- Right-hand jaw of a head on a long pole. It helps gather cables, catches a curling 0.85 mm wire and leads it back to a twisting tool.
- X across, Y toward the cables, Z forward; zero on the tool's axis.
- The root is clamped between plates at Z ±3, which end along (12, 25.5) to (32.5, 2.5) and are 1.5 thick.
- Screws M3: (16, -20.5), (28.5, -13.5), (23.5, -7). Dowels 4 mm: (15.7, -11), (29, -21).
- Keep clear: bearing walls to X 11 below Y -3.5; the tool, 15 across, up to Y 20.
- Wire loop: centre (0, 56), radius 37 to 41, landing near (1.5, 93) with some scatter in Z. The tool's slot is 6 wide.
- Opposite jaw: tip (-73.5, 191.5), inner corner (-29, 80.5). Leave 110 mm between tips and 42 mm at the corner.
- 100 N sideways at the tip, any direction. Low mass counts.
- 1,000 a year, in all weathers.

With the load about 150 mm out from the plates, the root decides the material. There 15 N·m bends a section of 19.6 x 6 mm: 128 MPa. The plates end aslant, so 12 N·m also twists it: 65 MPa of shear, or about 170 MPa together. 7075-T6 yields near 500 MPa and weighs a third of steel. The jaw is milled from both sides and black anodised.

Beyond the plates it thickens to 16 mm, with a slope from the plates' edges so cables don't catch. Toward the tip it tapers to 5 mm. The tip lies at (55.5, 202), which leaves about 119 mm between the tips and 45 mm at the inner corners.

The wire runs in a groove 6 mm wide, as the tool's slot, with its back at 43.5 mm radius. That clears the largest loop and leaves room for a thin hard liner. At 30° above X the groove leaves its arc and runs straight on toward the incoming wire. A funnel there opens from 6 to about 15 mm and takes the scatter in Z.

The model, in FreeCAD:

```python
"""Catch jaw. Catches the wire in the groove of its bow and leads it back to the twister. Its root lies between the plates."""

import math
import FreeCAD as App
import Part
from FreeCAD import Vector


def polar(r, degrees, centre=(0, 0)):
    return centre[0] + r * math.cos(math.radians(degrees)), centre[1] + r * math.sin(math.radians(degrees))


NOSE_WELLS = [(-34, -7), (23.5, -7)]
M3_CLEAR = 3.4
LEAD_IN = 0.3
SLIP = 0.03
LOOP, CATCH_R = (0, 56), 43.5  # the wire loop, and the back of the groove that catches it
CORE, CHEEK_T = 3, 1.5  # half the gap between the plates, and their thickness
FACE, CORNER_R, BLEND_R = CORE + CHEEK_T, 1.5, 6.5
ROOT_Y = -24.5
ROOT_RIGHT = 32.5
FORK = 12
FORK_Y = -3
THROAT_Y = 25.5
DIAGONAL = [(FORK, THROAT_Y), (ROOT_RIGHT, 2.5)]
CATCH_SCREWS = [(16, -20.5), (28.5, -13.5)]
CATCH_DOWELS = [(15.7, -11), (29, -21)]
JAW_DOWEL_D = 4
TIP_R = 5
CATCH_TIP = (55.5, 202)
CATCH_BOW, CATCH_THROAT = [(34.5, 24), (49.5, 56), (41.5, 85)], [(15.5, 86), (24, 56), (12, 26)]
CATCH_HALF, CATCH_TIP_HALF, CATCH_TAPER_Y, CATCH_CHAMFER, FACET_RUN, FACET_GAP = 8, 2.5, 108, 0.8, 10, 0.15
FUNNEL_AT, FUNNEL_R, FUNNEL_DEPTH = (1.5, 93), 20, 5  # lead-in where the wire lands
MOUTH_ANGLE, MOUTH_L = 30, 31  # the catch groove leaves its arc here and runs straight on toward the incoming wire
HEAD_GAP = 9.6
UP = Vector(0, 0, 1)


def tangent(point, centre, r, hand):
    """Where a line from the point touches the circle, on its left (1) or right (-1)."""
    dx, dy = point[0] - centre[0], point[1] - centre[1]
    return polar(r, math.degrees(math.atan2(dy, dx) - hand * math.acos(r / math.hypot(dx, dy))), centre)


def at_height(points, z):
    return [Vector(x, y, z) for x, y in points]


def line(points, z):
    return Part.makePolygon(at_height(points, z)).Edges


def arc(points, z):
    return [Part.Arc(*at_height(points, z)).toShape()]


def polygon(points):
    return Part.Face(Part.makePolygon(points + points[:1]))


def turned(points):
    """A round piece about Z from its half section, as (radius, z)."""
    return polygon([Vector(r, 0, z) for r, z in points]).revolve(Vector(0, 0, 0), UP, 360)


def bore(place, d, depth, lead):
    """A hole from the place up along Z, with a lead-in."""
    hole = turned([(0, 0), (d / 2 + lead, 0), (d / 2, lead), (d / 2, depth), (0, depth)])
    return hole.translated(place)


def corners(shape, *points):
    """The upright edges at the given corners of the plan."""
    return [e for e in shape.Edges if any(e.CenterOfMass.distanceToPoint(Vector(x, y, 0)) < 0.01 for x, y in points)]


def both_sides(shape):
    return [shape, shape.mirror(Vector(0, 0, 0), UP)]


CATCH_HOLES = [*CATCH_SCREWS, NOSE_WELLS[1]]


def catch_blank():
    outer, inner = tangent(CATCH_BOW[2], CATCH_TIP, TIP_R, -1), tangent(CATCH_THROAT[0], CATCH_TIP, TIP_R, 1)
    z = -CATCH_HALF
    edges = line([CATCH_THROAT[2], (HEAD_GAP, THROAT_Y - 3), (HEAD_GAP, 0), (FORK, FORK_Y), (FORK, ROOT_Y), (ROOT_RIGHT, ROOT_Y), (ROOT_RIGHT, 0), CATCH_BOW[0]], z)
    edges += arc(CATCH_BOW, z)
    edges += line([CATCH_BOW[2], outer], z)
    edges += arc([outer, polar(TIP_R, 77, CATCH_TIP), inner], z)
    edges += line([inner, CATCH_THROAT[0]], z)
    edges += arc(CATCH_THROAT, z)
    blank = Part.Face(Part.Wire(edges)).extrude(UP * (2 * CATCH_HALF))
    blank = blank.makeFillet(BLEND_R, corners(blank, CATCH_THROAT[0], CATCH_BOW[0], CATCH_BOW[2]))
    blank = blank.makeFillet(BLEND_R, corners(blank, (FORK, FORK_Y)))
    return blank.makeFillet(CORNER_R, corners(blank, (FORK, ROOT_Y), (ROOT_RIGHT, ROOT_Y)))


def catch_facet():
    """The room above the root, with its sloping end along the diagonal."""
    start = Vector(*DIAGONAL[0], 0)
    along = (Vector(*DIAGONAL[1], 0) - start).normalize()
    across = UP.cross(along)
    profile = [(-50, CORE), (FACET_GAP, CORE), (FACET_GAP, FACE), (FACET_RUN, CATCH_HALF), (-50, CATCH_HALF)]
    return polygon([start - along * 60 + across * u + UP * z for u, z in profile]).extrude(along * 120)


def catch_groove():
    """The room that the groove takes: the loop, and the straight mouth."""
    heel = polar(CATCH_R, MOUTH_ANGLE, LOOP)
    far = polar(2 * MOUTH_L, MOUTH_ANGLE + 90, heel)
    leave = MOUTH_ANGLE + math.degrees(math.atan2(2 * MOUTH_L, CATCH_R))
    back = polar(CATCH_R, leave, LOOP)
    middle = polar(CATCH_R, (leave + MOUTH_ANGLE + 360) / 2, LOOP)
    edges = arc([back, middle, heel], -CORE) + line([heel, far, back], -CORE)
    return Part.Face(Part.Wire(edges)).extrude(UP * (2 * CORE))


end = CATCH_TIP[1] + TIP_R
slope = (CATCH_HALF - CATCH_TIP_HALF) / (end - CATCH_TAPER_Y)

jaw = catch_blank()
taper = polygon([
    Vector(0, CATCH_TAPER_Y, CATCH_HALF),
    Vector(0, end + 1, CATCH_TIP_HALF - slope),
    Vector(0, end + 1, CATCH_HALF),
]).extrude(Vector(70, 0, 0))
for side in both_sides(taper):
    jaw = jaw.cut(side)

# the rims of both faces, without the creases where the taper starts
rims = [e for e in jaw.Edges if abs(e.CenterOfMass.z) > 1 and abs(e.CenterOfMass.y - CATCH_TAPER_Y) > 0.1]
jaw = jaw.makeChamfer(CATCH_CHAMFER, rims)

for side in both_sides(catch_facet()):
    jaw = jaw.cut(side)
jaw = jaw.cut(catch_groove())

funnel = turned([(0, -CORE - FUNNEL_DEPTH), (FUNNEL_R - FUNNEL_DEPTH, -CORE - FUNNEL_DEPTH), (FUNNEL_R, -CORE), (FUNNEL_R, CORE), (FUNNEL_R - FUNNEL_DEPTH, CORE + FUNNEL_DEPTH), (0, CORE + FUNNEL_DEPTH)])
jaw = jaw.cut(funnel.translated(Vector(*FUNNEL_AT, 0)))

for x, y in CATCH_HOLES:
    jaw = jaw.cut(Part.makeCylinder(M3_CLEAR / 2, 2 * CORE, Vector(x, y, -CORE)))
for x, y in CATCH_DOWELS:
    jaw = jaw.cut(bore(Vector(x, y, -CORE), JAW_DOWEL_D + SLIP, 2 * CORE + 1, LEAD_IN))

result = jaw.removeSplitter()
Part.show(result)
```
